- Takes a hand hoist's drive from hand wheel and load brake, through the hollow load sheave, to two gear wheels.
- Positions: along the axis from the sheave's middle, + toward the gears.
- Sheave: needle bearing for a 20 mm shaft at −36.5 to −20.5; 20 mm bush at 34.5 to 49.5; thrust face at +50 in a 25.8 mm counterbore.
- Brake hub (−62.5 to −37.5) and hand wheel (−80 to −64.5): both threaded Tr18x8, two starts. The hub must seat hard.
- Check washer: −87.5 to −82.5, must not turn; M10 castle nut and 2.5 mm split pin outside it.
- Gear wheels: 56 teeth, module 1.5, 25°, shift −0.71, at 72.5 to 84.5, centres 47 mm, on opposite sides. Ratio 8.
- The cover is at +88. The shaft goes in from the gear side.
- 32 N m. 3,000 a year.

The shaft enters thread first, so everything on the brake side must pass a 20 mm bearing. The order is 20 mm journal, 18 mm thread, 12 mm hexagon for the washer, then M10 with a cross hole.

The hub seats on the step from the 13 mm thread relief to the 20 mm journal. A 25 mm collar at +50 bears on the sheave, and together they hold the shaft endways.

The pinion has seven teeth for the ratio of 8, shifted +0.55 for strength and the 47 mm centres. It overhangs its bush, but the two opposed wheels balance its side load. Its root circle of 8.4 mm is the weakest section that carries the torque: 16 × 32,000 / (π × 8.4³) = 275 MPa in torsion. The hob therefore runs out into the full 14.3 mm diameter, and no neck is cut behind the teeth.

20MnCr5 is turned, hobbed and case-hardened for teeth and journal; the threads stay soft.

The part in build123d (millimetres):

```python
"""Drive shaft."""

import math
from build123d import *

SHEAVE_END = 37
SHAFT_BEARING = (20, 26, 16)
PRESSURE_ANGLE = 25
BACKLASH = 0.08
DRIVE_PINION = (1.5, 7, 0.55, 14.3)
WHEEL_Z = 72.5
WHEEL_W = 12
SHAFT_D, COLLAR_D, COLLAR_Z = SHAFT_BEARING[0], 25, 50
THREAD_D, THREAD_PITCH, THREAD_STARTS, THREAD_TIP = 18, 4, 2, 1.4  # ISO 2904 Tr18x8(P4)
LEAD = THREAD_PITCH * THREAD_STARTS
HUB_Z = -SHEAVE_END - 0.5
HAND_HUB_END = -80
WASHER_Z = HAND_HUB_END - 2.5
WASHER_T = 5
ARM_SKEW = 15
SHAFT_HEX = 12
NUT_THREAD, NUT_Z = 10, WASHER_Z - WASHER_T
SHAFT_END, SHAFT_PIN_Z = NUT_Z - 11, NUT_Z - 6.5
SHAFT_PIN_HOLE = 2.5


def polar(radius, angle):
    return Vector(radius, 0).rotate(Axis.Z, angle)


def turned(outline, bore=0):
    """A round piece about z from its outline (r, z)."""
    with BuildPart() as piece:
        with BuildSketch(Plane.XZ):
            Polygon((bore / 2, outline[0][1]), *outline, (bore / 2, outline[-1][1]), align=None)
        revolve()
    return piece.part


def rod(diameter, z0, z1):
    return turned([(diameter / 2, z0), (diameter / 2, z1)])


def root_radius(gear):
    module, count, shift, _ = gear
    return module * (count / 2 - 1.25 + shift)


def tooth_gap(gear, backlash=BACKLASH):
    """A gap on +x as the hob cuts it: a rounded root and involute flanks."""
    module, count, shift, tip = gear
    slope, pitch, root = math.radians(PRESSURE_ANGLE), module * count / 2, root_radius(gear)
    corner, reach = module * (math.pi / 4 - 1.25 * math.tan(slope)) + backlash / 2, (pitch - root) / math.tan(slope)
    flank = [Vector(root, reach * k / 3).rotate(Axis.Z, math.degrees((corner - reach * k / 3) / pitch)) for k in range(4)]
    narrow = (math.pi / 2 - 2 * shift * math.tan(slope) + backlash / module) / count - math.tan(slope) + slope
    radii = [flank[-1].length + (tip / 2 + 0.1 - flank[-1].length) * k / 6 for k in range(1, 7)]
    rolls = [math.acos(pitch * math.cos(slope) / r) for r in radii]
    flank += [polar(r, math.degrees(narrow + math.tan(roll) - roll)) for r, roll in zip(radii, rolls)]
    with BuildSketch() as gap:
        with BuildLine():
            Spline(flank)
            Polyline(flank[-1], (tip / 2 + 1, flank[-1].Y), (tip / 2 + 1, 0))
            mirror(about=Plane.XZ)
            ThreePointArc(flank[0], (root, 0), (flank[0].X, -flank[0].Y))
        make_face()
    return gap.sketch


SCREW_ROOT = THREAD_D - THREAD_PITCH - 0.5
THREAD_RELIEF, HEX_END, HEX_CORNERS = HUB_Z - 7, NUT_Z + 0.5, SCREW_ROOT - 0.1
NUT_RELIEF = [(NUT_THREAD / 2, HEX_END - 2), (4, HEX_END - 2), (4, HEX_END)]
PINION_Z, PINION_END, HOB_D, RUN_OUT = WHEEL_Z - 0.5, WHEEL_Z + WHEEL_W + 0.5, 33, 11
DRIVE_SHAFT = [(NUT_THREAD / 2 - 1, SHAFT_END), (NUT_THREAD / 2, SHAFT_END + 1), *NUT_RELIEF, (HEX_CORNERS / 2, HEX_END),
               (HEX_CORNERS / 2, WASHER_Z), (SCREW_ROOT / 2 - 0.25, WASHER_Z), (SCREW_ROOT / 2 - 0.25, HUB_Z), (SHAFT_D / 2 - 0.4, HUB_Z),
               (SHAFT_D / 2, HUB_Z + 1.5), (SHAFT_D / 2, COLLAR_Z), (COLLAR_D / 2, COLLAR_Z), (COLLAR_D / 2, COLLAR_Z + 3),
               (DRIVE_PINION[3] / 2, PINION_Z - RUN_OUT), (DRIVE_PINION[3] / 2, PINION_END)]


def thread_grooves(floor, mouth, phase, z0, z1):
    """The grooves of the brake thread from z0 to z1; one crosses +x at z = phase."""
    narrow = THREAD_TIP / 2
    wide = narrow + abs(mouth - floor) / 2 * math.tan(math.radians(15))
    with BuildPart() as groove:
        with BuildLine() as helix:
            Helix(LEAD, LEAD, floor / 2)
        with BuildSketch(Plane.XZ):
            Polygon((floor / 2, -narrow), (mouth / 2, -wide), (mouth / 2, wide), (floor / 2, narrow), align=None)
        sweep(path=helix.line, is_frenet=True)
    turns = range(math.floor((z0 - phase - LEAD - wide) / THREAD_PITCH) + 1, math.ceil((z1 - phase + wide) / THREAD_PITCH))
    return [Pos(0, 0, phase + k * THREAD_PITCH) * groove.part for k in turns]


with BuildPart() as screw:
    add(rod(THREAD_D, WASHER_Z, THREAD_RELIEF))
    for groove in thread_grooves(SCREW_ROOT, THREAD_D + 0.4, 0, WASHER_Z, THREAD_RELIEF):
        add(groove, mode=Mode.SUBTRACT)
with BuildPart() as gap:  # the teeth run out into the full shaft
    face = Pos(0, 0, PINION_Z) * tooth_gap(DRIVE_PINION).face()
    extrude(face, PINION_END - PINION_Z, dir=(0, 0, 1))
    revolve(face, Axis((root_radius(DRIVE_PINION) + HOB_D / 2, 0, PINION_Z), (0, -1, 0)), 36)
with BuildPart() as shaft:
    add(turned(DRIVE_SHAFT))
    with BuildSketch(Plane.XY.offset(HEX_END)):
        Circle(THREAD_D / 2)
        RegularPolygon(SHAFT_HEX / 2, 6, major_radius=False, rotation=ARM_SKEW, mode=Mode.SUBTRACT)
    extrude(amount=WASHER_Z - HEX_END, mode=Mode.SUBTRACT)
    with PolarLocations(0, DRIVE_PINION[1], 180 / DRIVE_PINION[1]):
        add(gap.part, mode=Mode.SUBTRACT)
    add(screw.part)
    with Locations(Plane.YZ.shift_origin((0, 0, SHAFT_PIN_Z))):
        Hole(SHAFT_PIN_HOLE / 2)

result = shaft.part
```
